- Mounts a wheel gearmotor in the side wall of a robotic mower and supports its output shaft.
- Datum: gearbox face z 0 on the shaft's axis, z outward.
- Gearbox: 42 mm across, spigot 22 × 2 mm, four M3 threads on an 18 mm radius at 45°. Its M3 × 10 pan-head screws have sealing rings under their heads.
- Housing: three pilots for 4.2 mm screws on a 33 mm radius at 30°, 150° and 270°, in faces at z -1.6. A 2 mm rubber gasket, 43 to 53 mm across, is to be squeezed to 1.6.
- Shaft 12 mm. Its inner support is at z -6. It needs a 12 × 24 × 6 ball bearing at z 19 and a 12 × 25 × 5 lip seal outside that.
- The turning wheel hub begins at z 34.4.
- Loads: 169 N across the shaft at z 54; 10 Nm peak torque.
- Mud, wet grass, hose.
- 60,000 a year.

Leverage makes the bearing load larger than the wheel load: 169 × 60 / 28 = 362 N at the ball bearing. I carry it in a tube 29.8 mm across at its root, standing on a 4 mm plate, all moulded in PA6-GF30 for stiffness. At the plate the tube sees about 362 × 18 / 1,800 = 4 MPa. Four ribs brace it.

The bearing seat is 23.92 mm, a light press, against an inner shoulder at z 19. The seal follows in a slightly wider bore, and the tube ends at 31 mm, 3.4 mm short of the hub.

Peak torque puts 10 / (3 × 0.033) = 101 N on each ear. Under each ear a pad 1.6 mm high meets the housing, so the gasket's squeeze doesn't depend on the screwdriver. The four gearbox screws pass through the plate inside the gasket, so the sealing rings under their heads must keep the water out there.

The mould parts through the middle of the plate. Two pins form the bore and meet at the bearing's shoulder.

The part in CadQuery (millimetres):

```python
"""Motor flange. Carries the gearmotor, its outboard bearing and its lip seal."""

import math
import cadquery as cq

CLEAR = 4.5
BOSS = 8.5
GRIP = 0.04  # by which a moulded seat is tighter than its bearing, on the radius
GASKET = 1.6
FLANGE = 4
FLANGE_EAR_R = 33
FLANGE_NOSE = 31
FLANGE_EARS = (30, 150, 270)
GEARBOX_D = 42
GEARBOX_SCREW_R = 18
OUTPUT_BEARING_Z = 19


def polar(r, angle):
    return (r * math.cos(math.radians(angle)), r * math.sin(math.radians(angle)))


def on_circle(r, angles, z=0):
    return cq.Workplane("XY", origin=(0, 0, z)).pushPoints([polar(r, a) for a in angles])


GEARBOX_SCREWS = [45 + 90 * k for k in range(4)]

plate = cq.Sketch().circle(GEARBOX_D / 2 + 6)
for a in FLANGE_EARS:
    plate = plate.push([polar(FLANGE_EAR_R / 2, a)]).slot(FLANGE_EAR_R, 12, angle=a)
plate = plate.reset().clean()
flange = cq.Workplane("XY").placeSketch(plate).extrude(FLANGE)

# pads that set the gasket's squeeze
flange = flange.union(on_circle(FLANGE_EAR_R, FLANGE_EARS, -GASKET).circle((BOSS + 1) / 2).extrude(GASKET))
depth = FLANGE / 2 + GASKET
mouth = CLEAR / 2 + depth * math.tan(math.radians(0.55))
flange = flange.cut(on_circle(FLANGE_EAR_R, FLANGE_EARS, -GASKET).circle(mouth).extrude(depth, taper=0.55))
flange = flange.cut(on_circle(FLANGE_EAR_R, FLANGE_EARS, FLANGE / 2).circle(CLEAR / 2).extrude(FLANGE / 2))

flange = flange.union(cq.Workplane("XY", origin=(0, 0, 1)).circle(29.8 / 2).extrude(FLANGE_NOSE - 1, taper=0.7))

# ribs
height = FLANGE_NOSE - 1
draft = height * math.tan(math.radians(1))
rib = (
    cq.Workplane("XY", origin=(20, 0, 1))
    .rect(14, 3)
    .workplane(offset=height)
    .rect(14 - 2 * draft, 3 - 2 * draft)
    .loft(ruled=True, combine=False)
    .intersect(cq.Workplane("XY", origin=(0, 0, 1)).circle(53 / 2).extrude(FLANGE_NOSE - 5, taper=27))
)
for k in range(4):
    flange = flange.union(rib.rotate((0, 0, 0), (0, 0, 1), 90 * k))

# stepped bore, as (radius, z) points
bore = (
    cq.Workplane("XZ")
    .polyline([
        (0, 0),
        (11.05, 0),
        (11.05, 3),
        (10.8, OUTPUT_BEARING_Z),
        (12 - GRIP, OUTPUT_BEARING_Z),
        (12 - GRIP, OUTPUT_BEARING_Z + 6),
        (12.44, OUTPUT_BEARING_Z + 6),
        (12.5, FLANGE_NOSE - 1),
        (12.9, FLANGE_NOSE),
        (0, FLANGE_NOSE),
    ])
    .close()
    .revolve(360, (0, 0, 0), (0, 1, 0))
)
flange = flange.cut(bore)
flange = flange.cut(on_circle(GEARBOX_SCREW_R, GEARBOX_SCREWS).circle(3.4 / 2).extrude(FLANGE))

result = flange
```
